- Job: hold the set screw that presses a drive pinion down into its rack, so that a fitter can set the tooth play.
- Datum: the pinion's axis and the outer face of the upright 15 mm aluminium plate that carries its bearing housing. The block sits on this face, its middle 51 mm above the axis.
- The housing's round flange, 72 mm across and 8 mm thick, lies on the same face. Its seat leaves 0.5 mm of play.
- The adjuster is an M5 x 25 set screw. It stands upright, 5 mm out from the face, and pushes on the flange's top edge. A key must reach it from above.
- Room: up to 105 mm above the axis; a belt pulley turns 35 mm out from the face.
- Load: a peak of 338 N at the teeth lifts the pinion with 338 x tan 20° = 123 N.
- Dusty workshop; 400 a year.

The block is a nut for one small screw, and it must stay put under 123 N. A piece of bright square steel bar, 12 x 12 mm and 36 mm long, does that with only sawing, drilling and tapping. Steel suits a thread that is turned again whenever the mesh is set. The block is blackened against rust.

The M5 thread runs right through the 12 mm height, 5 mm from the seat, so the screw meets the 8 mm flange edge within its thickness. With the block's middle at 51 mm, its underside is 9 mm above the flange. The 25 mm screw spans that gap and the block, and still stands 4 mm out at the top for the key.

Two 5.5 mm holes, 22 mm apart, take M5 screws into the plate. They lie either side of the thread and leave 5.7 mm of steel beside it. The block stands 12 mm out from the plate and its screw heads another 5 mm, well short of the pulley.

CAD program (OpenSCAD, mm):

```openscad
/* Mesh block. The origin is the middle of its seat, 51 mm above the pinion's axis; z points out from the plate, y up. */

$fn = 96;

CLEAR_5 = 5.5;
MESH_BLOCK = [36, 12, 12];
MESH_HOLES = 22;
MESH_SCREW_OUT = 5;
MESH_SCREW_HOLE = 5;
eps = 0.01;

module block() {
    difference() {
        translate([-MESH_BLOCK[0] / 2, -MESH_BLOCK[1] / 2, 0])
            cube(MESH_BLOCK);

        for (x = [-MESH_HOLES / 2, MESH_HOLES / 2])
            translate([x, 0, -eps])
                cylinder(d = CLEAR_5, h = MESH_BLOCK[2] + 2 * eps);

        translate([0, 0, MESH_SCREW_OUT])
            rotate([90, 0, 0])
                cylinder(d = MESH_SCREW_HOLE, h = MESH_BLOCK[1] + 2 * eps, center = true);
    }
}

block();
```
